The cap closes the top of an outrunner motor's rotor and carries 0.37 N m from its magnet ring to the propeller at 21,500 rpm, from -10 °C upward, while letting cooling air reach the coils; 12,000 are needed a year. Heights are from the motor's mounting face: the steel ring, 33.4 mm outside and 30.89 to 30.915 mm in the bore, ends at 13.5 mm, and fourteen magnets 4.8 mm wide and 1.2 mm thick, glued in it, end at 12.3 mm. The shaft has a 5.03 mm seat from 14.7 to 19.5 mm above a 7.5 mm flange, the propeller is clamped down at 19.5 mm by a nut on the shaft, and the coils reach up to 14 mm within a radius of 12.5 mm.

Ring and shaft must run true to each other, so their seats are turned in one chucking, from 7075-T6 for low mass at this speed.

The ring fits on a 30.96 mm h7 spigot, 0.02 to 0.07 mm tight. Aluminium shrinks more than steel: 30 K of cooling costs 0.011 mm, and the ring still holds. The spigot reaches down between the magnets as fourteen fingers 3 mm high. They space the magnets for gluing and key the ring against turning.

The shaft's flange and the propeller clamp the cap between them, so the 5 mm bore's press fit does not carry the lift. The 13 mm hub gives the propeller its seat.

The roof's underside is at 14.7 mm, 0.7 mm over the coils. Five windows let air in. The spokes between them are 2.9 mm wide at their narrowest, and torque loads each with only 0.37 / (5 x 0.0115) = 6.4 N.

The model, in build123d:

```python
"""Bell cap."""

from build123d import *

LEAD_IN = 0.3
STATOR_H = 7
STATOR_Z = 5.3
POLES = 14
MAGNET_W = 4.8
MAGNET_T = 1.2
RING_D = 33.4
RING_BORE = 30.9
RING_TOP = 13.5
RING_PRESS = 0.06
FINGER_H = 3
MAGNET_PLAY = 0.1
MAGNET_TOP = STATOR_Z + STATOR_H
CAP_Z = MAGNET_TOP - FINGER_H
CAP_LIP_D, CAP_ROOF, CAP_ROOF_D, CAP_BAND, CAP_BROW_D, CAP_BROW, CAP_CROWN = 29.2, 14.7, 25.6, 13.8, 29.4, 15.8, 16.5
HUB_D, HUB_TOP = 13, 19.5
WINDOWS, WINDOW_IN, WINDOW_OUT, WINDOW_ARC, WINDOW_R = 5, 7.2, 14.3, 6.8, 2.1
SHAFT_D = 5


def turned(profile):
    """A solid of revolution about z from (radius, z) points."""
    with BuildPart() as part:
        with BuildSketch(Plane.XZ):
            Polygon(*profile, align=None)
        revolve(axis=Axis.Z)
    return part.part


def cap_window():
    """The window toward +x: an arc about the rim, closed by the rim's own arc."""
    with BuildSketch() as sketch:
        with Locations((WINDOW_IN + WINDOW_ARC, 0)):
            Circle(WINDOW_ARC)
        Circle(WINDOW_OUT, mode=Mode.INTERSECT)
        fillet([v for v in sketch.vertices() if abs(v.Y) > WINDOW_R], WINDOW_R)
    return sketch.sketch


SPIGOT_R = (RING_BORE + RING_PRESS) / 2
CAP_RIM = [(SPIGOT_R - LEAD_IN / 2, CAP_Z), (SPIGOT_R, CAP_Z + LEAD_IN / 2), (SPIGOT_R, RING_TOP), (RING_D / 2, RING_TOP)]
CAP_TOP = [(RING_D / 2, CAP_BAND), (CAP_BROW_D / 2, CAP_BROW), (HUB_D / 2, CAP_CROWN), (HUB_D / 2, HUB_TOP - LEAD_IN), (HUB_D / 2 - LEAD_IN, HUB_TOP)]
CAP_INSIDE = [(SHAFT_D / 2, CAP_ROOF + LEAD_IN), (SHAFT_D / 2 + LEAD_IN, CAP_ROOF), (CAP_ROOF_D / 2, CAP_ROOF), (CAP_LIP_D / 2, RING_TOP), (CAP_LIP_D / 2, CAP_Z)]

window = cap_window()
with BuildPart() as part:
    add(turned(CAP_RIM + CAP_TOP + [(SHAFT_D / 2, HUB_TOP)] + CAP_INSIDE))
    with BuildSketch(), PolarLocations(0, WINDOWS):
        add(window)
    extrude(amount=HUB_TOP, mode=Mode.SUBTRACT)
    with BuildSketch(Plane.XY.offset(CAP_Z)), PolarLocations(RING_BORE / 2, POLES):
        Rectangle(3 * MAGNET_T, MAGNET_W + MAGNET_PLAY)
    extrude(amount=FINGER_H, mode=Mode.SUBTRACT)

result = part.part
```
